At the elbow of a delta robot's arm, a ball stud must stand off from the arm's face, and this part carries it there. Measure from that face along the elbow axis.

A 9 mm shaft comes through the arm and ends 5.2 mm out. The stud screws into the shaft's M6 thread, and its seat, 11.5 mm across, must end up at 5.5 mm. Tightening it pulls with about 3.3 kN and should clamp this part firmly to the arm, which is aluminium. The ball's centre is 10.5 mm beyond the seat and is pushed sideways by up to 365 N, to and fro. A forearm bar on that ball leans up to 37° toward the arm, so keep the outer end slim.

Dust and splashes reach it. Each of the three arms has one, on one side of its elbow: 450 a year.

The stud must pull against this part and never against the shaft's end. So it is 5.5 mm long where the shaft stands out only 5.2 mm, and the 0.3 mm gap guarantees that the clamping force goes into the arm.

I turn it from 303 stainless, which cuts cleanly and, once passivated, needs no coating in a splashed hall. The bore is reamed to 9 mm, with a small lead-in on the arm side.

Against the aluminium it is 16 mm across, to spread the load. After a 1 mm rim it tapers to 12 mm, which still backs the whole of the stud's 11.5 mm seat and leaves more room for a leaning bar. The ring of contact under the stud is 40 mm², so 3.3 kN presses it with about 83 MPa, which 303 stands easily.

The part in CadQuery (millimetres):

```python
"""Elbow collar."""

import cadquery as cq

BALL_Y = 21  # half the spacing of a pair of balls
LEAD = 0.3  # lead-in chamfer of small seats
ARM_T = 10
ELBOW_BORE, ELBOW_CONE = 9, (16, 12)
STUD_REACH = 10.5
LUG_W = 2 * (BALL_Y - STUD_REACH)

CONE_H = (LUG_W - ARM_T) / 2

r = ELBOW_BORE / 2
collar = (
    cq.Workplane("XZ")
    .polyline(
        [
            (r, LEAD),
            (r + LEAD, 0),
            (ELBOW_CONE[0] / 2, 0),
            (ELBOW_CONE[0] / 2, 1),
            (ELBOW_CONE[1] / 2, CONE_H),
            (r, CONE_H),
        ]
    )
    .close()
    .revolve(360, (0, 0, 0), (0, 1, 0))
)

result = collar
```
